- A one-sided lever that turns a servo's rotation into the push and pull of one link, for cars with little room round the shaft.
- Fits a 25-tooth spline, 5.9 mm across the tips and 5.3 at the roots. The housing begins 4.5 mm below the shaft's end.
- Held by an M3 x 6 screw with a 5.1 mm head, 2 mm high, which must sit below the arm's top.
- Link holes at 15.5 and 20.5 mm from the axis, for self-cutting M3 ball studs, entered from either face.
- Room: 27 mm from the axis on the link's side, only 7 mm on the other.
- Load: 0.88 N m at stall, in either direction; splashed with water and grit.
- 50,000 a year, packed loose.

With only 7 mm behind the shaft, the lever's back is a plain round of 5.7 mm radius about the axis. From there one arm, 11.4 mm wide and 3 thick, runs to a rounded end at 24.2 mm.

The link's force at the outer hole is 880 / 20.5 = 43 N. At the hub's edge that bends the arm by 43 x 15.5 = 667 N mm, only about 10 MPa in a 3 x 11.4 section. Moulded PA6-GF30 carries this easily, and a stud can cut its thread in it.

A pad 3 mm high joins both holes and gives the studs 6 mm to bite in. On the underside each 2.5 mm hole is countersunk, so a stud also starts straight from there.

The hub reaches 5 mm down, with a splined socket 4.1 deep. That ends 0.4 above the housing. The socket grips by 0.04 and has a wide, conical mouth.

The model, in CadQuery:

```python
"""Single horn."""

import math
import cadquery as cq

SPLINE_TEETH, SPLINE_D, SPLINE_ROOT, SPLINE_LAND = 25, 5.9, 5.3, 2.4  # standard 25-tooth servo spline; land in degrees
ARM_T = 3
HORN_HOLE = 2.5
HORN_EDGE = 0.2
HORN_HUB_D, HORN_HUB_H, SOCKET_DEPTH, HORN_GRIP = 10, 5, 4.1, 0.04
SOCKET_MOUTH, SOCKET_LEAD = 6.3, 0.6
SEAT_D, SEAT_DEPTH, SEAT_HOLE = 6, 2.2, 3.2
SINGLE_W, SINGLE_REACH, SINGLE_HOLES = 11.4, 24.2, (15.5, 20.5)
HORN_PAD_W, HORN_PAD_H = 5.9, 3
EJECTOR_X, EJECTOR_Y, EJECTOR_D, EJECTOR_DEPTH = (6.5, 18), 3.4, 2.6, 0.1


def polar(r, degrees):
    return r * math.cos(math.radians(degrees)), r * math.sin(math.radians(degrees))


def spline_points(less=0, first=0):
    """Corners of the 25 vee teeth, four a tooth."""
    step, tip, root = 360 / SPLINE_TEETH, (SPLINE_D - less) / 2, (SPLINE_ROOT - less) / 2
    half, foot = SPLINE_LAND / 2, (step - SPLINE_LAND) / 2
    return [polar(r, first + k * step + a) for k in range(SPLINE_TEETH) for r, a in ((root, -foot), (tip, -half), (tip, half), (root, foot))]


def horn(width, reach, holes):
    """The arm with the pad lies along +X and the hub points down."""
    end = reach - width / 2
    arm = (
        cq.Workplane("XY", origin=(end / 2, 0, 0))
        .slot2D(end + width, width)
        .extrude(ARM_T)
        .faces(">Z").edges().fillet(HORN_EDGE)
        .faces("<Z").edges().chamfer(HORN_EDGE / 2)
    )
    pad = (
        cq.Workplane("XY", origin=(sum(holes) / 2, 0, ARM_T))
        .slot2D(holes[1] - holes[0] + HORN_PAD_W, HORN_PAD_W)
        .extrude(HORN_PAD_H, taper=1.5)
        .faces(">Z").edges().fillet(HORN_EDGE)
    )
    hub = (
        cq.Workplane(obj=cq.Solid.makeCone(HORN_HUB_D / 2 - 0.1, HORN_HUB_D / 2, HORN_HUB_H, pnt=cq.Vector(0, 0, -HORN_HUB_H)))
        .faces("<Z").edges().fillet(HORN_EDGE)
    )
    # socket for the standard 25-tooth servo spline
    socket = (
        cq.Workplane("XY", origin=(0, 0, -HORN_HUB_H))
        .polyline(spline_points(HORN_GRIP, 90)).close()
        .extrude(SOCKET_DEPTH)
    )
    lead = cq.Solid.makeCone(SOCKET_MOUTH / 2, SOCKET_MOUTH / 2 - SOCKET_LEAD, SOCKET_LEAD, pnt=cq.Vector(0, 0, -HORN_HUB_H))
    pins = (
        cq.Workplane("XY")
        .pushPoints([(r, 0) for r in holes])
        .circle(HORN_HOLE / 2)
        .extrude(ARM_T + HORN_PAD_H, both=True)
    )
    return (
        arm.union(pad)
        .union(hub)
        .cut(socket)
        .cut(cq.Workplane(obj=lead))
        .copyWorkplane(cq.Workplane("XY", origin=(0, 0, ARM_T)))
        .cboreHole(SEAT_HOLE, SEAT_D, SEAT_DEPTH)
        .cut(pins)
    )


part = horn(SINGLE_W, SINGLE_REACH, SINGLE_HOLES)
for r in SINGLE_HOLES:
    part = part.cut(cq.Workplane(obj=cq.Solid.makeCone(HORN_HOLE / 2 + 0.3, HORN_HOLE / 2 - 0.1, 0.4, pnt=cq.Vector(r, 0, 0))))

# ejector marks
marks = (
    cq.Workplane("XY")
    .pushPoints([(x, side * EJECTOR_Y) for x in EJECTOR_X for side in (-1, 1)])
    .circle(EJECTOR_D / 2)
    .extrude(EJECTOR_DEPTH)
)

result = part.cut(marks)
```
